- Piston rod of a saw's vise cylinder. It pushes the jaw's slider to grip and pulls it to open.
- Datum: the slider's rear face, z = 0. The piston seats at z = 345 mm and is 28 mm long.
- Slider: an M20 x 1.5 thread, 33 mm deep.
- Piston: cast iron, M20 x 1.5 right through. An O-ring recess of 25.6 mm diameter opens on the rod's side.
- Between them the rod runs through a bronze bush, a lip seal and a wiper, all for 30 mm. It enters them slider end first.
- Load: 6.2 kN push, 4.8 kN pull.
- Stroke 205 mm, many times an hour, with chips and coolant outside.
- One per machine, 400 a year.

Seal life decides the surface, and the 30 mm seals decide the diameter. I use peeled C45 bar with both ends turned and threaded. It is then ground and hard chromed 15 µm thick, which resists the chips that the wiper meets.

The push passes through shoulders, not threads. At the piston the shoulder is 29 mm across outside the 25.6 mm recess: 146 mm², or 43 MPa. The pull acts on the 17.6 mm thread relief, at 4,800 / 243 = 20 MPa.

Buckling is no concern. Even with one end free, 345 mm of 30 mm steel stands 173 kN.

The slider's end has a 30 mm thread, so it stops 3 mm short of the end of the slider's thread. Its shoulder tapers by 1 mm over 3 mm and opens the seals gently as the rod goes in. The piston's thread ends 1 mm inside the piston.

The model, in CadQuery:

```python
"""Vise rod."""

import math
import cadquery as cq

FINE = 1.5
BED_NOSE = 311
JAW_X = -85
JAW_L = 73
RAM_ROD = 30
RAM_END_T = 22
RAM_PISTON = 28
ROD_THREAD = 20
RAM_ROD_L = BED_NOSE + RAM_END_T - JAW_X - JAW_L


def stud(d, pitch, shoulder, tip):
    """Outline of a threaded end from its shoulder: relief, thread and chamfer."""
    way, root = math.copysign(1, tip - shoulder), d / 2 - 0.8 * pitch
    return [(root, shoulder), (root, shoulder + way * 2 * pitch), (d / 2, shoulder + way * 2 * pitch), (d / 2, tip - way * 0.8 * pitch), (root, tip)]


r, tail, tip = RAM_ROD / 2, -30, RAM_ROD_L + RAM_PISTON - 1
result = (
    cq.Workplane("XZ")
    .polyline([(0, tail), *reversed(stud(ROD_THREAD, FINE, 0, tail)), (r - 1, 0), (r, 3), (r, RAM_ROD_L - 0.5), (r - 0.5, RAM_ROD_L),
               *stud(ROD_THREAD, FINE, RAM_ROD_L, tip), (0, tip)])
    .close()
    .revolve(360, (0, 0), (0, 1))
)
```
